Insulates the front wall of a chiller's coolant tank.

- Datum: middle of the tank wall's outer face, at the level of the drip tray's floor; x right, z up (mm).
- The wall is flat stainless steel. Sheet edges stand 3 mm proud of it at x = ±100 and above z = 143.
- The tank's floor is at z = 10, with insulation of its own below.
- Two hose nipples, 14 mm across, stand out at (45, 44) and (85, 22). Their hoses start 12 mm from the wall.
- Coolant at -10 to 25 °C; air at 25 °C and 60% humidity, dew point 17 °C. Sweat may drip into the tray, but should be rare.
- No load. 2,000 a year.

Damp air must not reach the cold steel, so the foam has closed cells and is glued on. A flat sheet with two holes suits a steel-rule die.

The hoses start 12 mm out, and 10 mm of foam leaves 2 mm of nipple free. With a conductivity of 0.035 W/mK and 9 W/m2K at the surface, coolant at 0 °C gives a skin of 25 - 25 x 0.11 / 0.40 = 18 °C, above the dew point. At -5 °C the skin is near 17 °C, so some sweat is possible there and falls into the tray. At -10 °C it is 25 - 35 x 0.11 / 0.40 = 15 °C, so in air this damp the foam does sweat. The chiller serves a rotary evaporator, which mostly runs near 10 °C, so that is rare.

The sheet measures 202 x 144 mm, and the space between the proud edges 200 x 143 mm. So it squeezes in between them and covers their 1 mm thickness. It reaches down to the tray, so it also covers the edge of the floor's insulation. The holes are 13 mm, 1 mm less than the nipples, to grip them.

A sheet that drops in freely, with 1 mm to spare at the sides and top and 1.5 mm round the nipples, leaves cold steel bare there, and it sweats whenever the coolant is below 17 °C, which is most of the time.

The 2 mm of free nipple must be covered too. The designer of the lagging on the hose at (45, 44) is asked to make it 2 mm longer, so that it butts against the sheet. The hose at (85, 22) has no lagging, so foam tape must be wound round its nipple, against the sheet. At each side the sheet ends flush with the steel, and the 10 mm insulation on the tank's ends stops level with the tip of the proud edge, so the two meet only at the steel's corner. Foam tape must fill the step between them, 10 mm wide and 10 - 3 = 7 mm deep, over its full height; without it that corner still sweats. The planner of the assembly is asked to add both tapes.

The part in CadQuery (millimetres):

```python
"""Front foam.

Origin: middle of the glued face, 72 mm above the brief's datum; x right, y up, z away from the tank.
Drawn free, before it is squeezed in between the proud edges and over the nipples.
"""

import cadquery as cq

DECK_TOP = 265
GAUGE_FOOT = 290
TRAY_T = 3
TRAY_BOSS = 9
TRAY_TOP = DECK_TOP + TRAY_T
BOSS_TOP = DECK_TOP + TRAY_BOSS
TANK_HALF = 100
TANK_TOP = 412
THIN = 1  # thickness of the proud edges
FOAM = 10
NIPPLE_D = 14
GRIP = 1  # the holes are this much smaller than the nipples
PUMP_NIPPLE_X = 45
GAUGE_NIPPLE_X = 85
PUMP_Z = BOSS_TOP + 38
FRONT_HOLES = [(PUMP_NIPPLE_X, PUMP_Z), (GAUGE_NIPPLE_X, GAUGE_FOOT)]
WALL_FOAM_Z = (TRAY_TOP + TANK_TOP) / 2
WALL_FOAM = (2 * (TANK_HALF + THIN), TANK_TOP - TRAY_TOP)  # covers the proud edges
holes = [(x, z - WALL_FOAM_Z) for x, z in FRONT_HOLES]

foam = (
    cq.Workplane("XY")
    .rect(*WALL_FOAM)
    .pushPoints(holes)
    .circle((NIPPLE_D - GRIP) / 2)
    .extrude(FOAM)
)

result = foam
```
